The toy robot runs on two of these wheels, so we need 120,000 a year. Each carries 2.7 N and turns at about 58 rpm, with up to 0.1 N m from its gear.

Zero is the middle of the tyre, plus points outward. The tyre is a soft ring, 4.6 mm wide, 30 outside and 25 inside as moulded. Two greased ABS saddles carry the wheel: one of 4.2 mm bore from -5.1 to -3.9, one of 3.0 mm from -13.7 to -12.1. Nothing else may rub on the case, whose outer face is at -3.9. The drive gear presses on between them, from -11.5 to -5.35. Its bore is 3.95 mm, with two flats 2.95 apart.

A child can also plug in a cross axle, 7.8 mm over the tips with 2.2 mm webs, through a hole in the robot's wall. The wall's inner face is at +8.2.

Wheel, axle and kit socket can be one moulding, which saves a pressed-in shaft. Acetal slides well in the ABS saddles.

The axle steps down inward: 4 mm in the outer saddle, 3 mm across flats for the gear, 2.8 mm in the inner saddle. The gear goes on from the inner end. Counted only as a 3 mm round, the flatted part sees 100 / 5.3 = 19 MPa at 0.1 N m.

The rim is 26 mm, so the tyre stretches by 4% and grips. A flange on the inner side stops it from walking in toward the case; outward, only its grip holds it. A raised ring round the axle ends 0.2 mm from the case, so only that small ring can touch.

The hub reaches to +7.7, just inside the wall, with a cross socket 9.3 mm deep that stays wider than the axle down to its floor. Between hub and rim the wheel is dished, with four 1 mm spokes, to keep the walls thin for moulding.

CAD program (build123d, mm):

```python
"""Wheel. Axis along z, which points outward; the tyre's middle is at z = 0."""

from math import radians, tan
from build123d import *

SOCKET_BOSS_D = 10.4
CROSS_D, CROSS_WEB = 7.8, 2.2  # cross axle, over its tips and across a web
DRAFT = 0.6
WALL = 1.5
CORNER_R = 0.8
CASE_WALL = 1.2
CASE_X = 36.1
AXLE_D, AXLE_FLATS, AXLE_END_D = 4, 3, 2.8
AXLE_SADDLE = (26.3, 27.9)
WHEEL_X = 40
TYRE_W = 4.6
RIM_D = 26
ADD, CUT = Mode.ADD, Mode.SUBTRACT


def drafted(outline, z0, z1, draft):
    solids = [Solid.extrude(face.moved(Pos(0, 0, z0)), (0, 0, z1 - z0)) for face in outline.faces()]
    foot = Plane((0, 0, z0), z_dir=(0, 0, z1 - z0))
    return [solid.draft([f for f in solid.faces() if abs(f.normal_at().Z) < 0.5], foot, draft) for solid in solids] if draft else solids


def sharp_edges(shape, inside=True):
    """The edges where two faces meet in an inside corner, or else in an outside one."""
    normals, found = {}, ShapeList()
    for face in shape.faces():
        for edge in face.edges():
            normal = face.normal_at(edge @ 0.5)
            if edge in normals and normal.cross(normals[edge]).dot(edge % 0.5) * (-1 if inside else 1) > 0.3:
                found.append(edge)
            normals[edge] = normal
    return found


class Drafted(BasePartObject):
    """A plan outline extruded from z0 up or down to z1, narrowing by the draft."""

    def __init__(self, outline, z0, z1, mode=ADD, draft=DRAFT):
        super().__init__(Part(drafted(outline, z0, z1, draft)), mode=mode)


class Pocket(BasePartObject):
    """A drafted hollow from its mouth z0 to its floor z1, with its inside corners rounded."""

    def __init__(self, outline, z0, z1, radius=CORNER_R):
        cores = drafted(outline, z0, z1, DRAFT)
        cores = [core.fillet(radius, [edge for edge in sharp_edges(core, inside=False) if abs(edge.center().Z - z0) > 0.1]) for core in cores]
        super().__init__(Part(cores), mode=CUT)


class Boss(BasePartObject):
    """A round boss or core from z0 to z1, narrowing by the draft to d at its tip."""

    def __init__(self, d, z0, z1, mode=ADD, draft=DRAFT):
        foot, h = Plane((0, 0, z0), x_dir=(1, 0, 0), z_dir=(0, 0, z1 - z0)), abs(z1 - z0)
        super().__init__(Solid.make_cone(d / 2 + h * tan(radians(draft)), d / 2, h, foot) if draft else Solid.make_cylinder(d / 2, h, foot), mode=mode)


def cross(play=0, turns=(0, 90)):
    """Section of the building system's cross axle, or with play its hole."""
    with BuildSketch() as section:
        for turn in turns:
            Rectangle(CROSS_D + 2, CROSS_WEB + play, rotation=turn)
        Circle((CROSS_D + play) / 2, mode=Mode.INTERSECT)
    return section.sketch


def flatted(play):
    with BuildSketch() as section:
        Circle((AXLE_D + play) / 2)
        Rectangle(2 * AXLE_D, AXLE_FLATS + play, mode=Mode.INTERSECT)
    return section.sketch


WHEEL_GEAR_HUB = (AXLE_SADDLE[1] + 0.6, CASE_X - CASE_WALL - 0.25)

back, web, shoulder, hub_end = -TYRE_W / 2 - 0.9, -TYRE_W / 2 + 0.7, CASE_X + 0.2 - WHEEL_X, 7.7
with BuildSketch() as dish:  # between rim, hub and four spokes
    Circle(RIM_D / 2 - WALL)
    Circle(SOCKET_BOSS_D / 2 + 0.2, mode=CUT)
    with PolarLocations(0, 2, 45, 180):
        Rectangle(RIM_D, 1, mode=CUT)
with BuildPart() as part:
    Boss(RIM_D + 1.6, back, -TYRE_W / 2)  # flange
    Boss(RIM_D, -TYRE_W / 2, TYRE_W / 2)
    Pocket(dish.sketch, TYRE_W / 2, web)
    Boss(SOCKET_BOSS_D, TYRE_W / 2, hub_end)
    Drafted(cross(0.25), hub_end, web, CUT)  # takes a cross axle of the kit
    Boss(AXLE_D + 3, back, shoulder)
    Boss(AXLE_D, shoulder, WHEEL_GEAR_HUB[1] - WHEEL_X)
    Drafted(flatted(0), WHEEL_GEAR_HUB[1] - WHEEL_X, WHEEL_GEAR_HUB[0] - WHEEL_X, draft=0)
    Boss(AXLE_END_D, WHEEL_GEAR_HUB[0] - WHEEL_X, AXLE_SADDLE[0] - 0.2 - WHEEL_X)
    chamfer(part.edges().sort_by(Axis.Z)[0], 0.3)

result = part.part
```
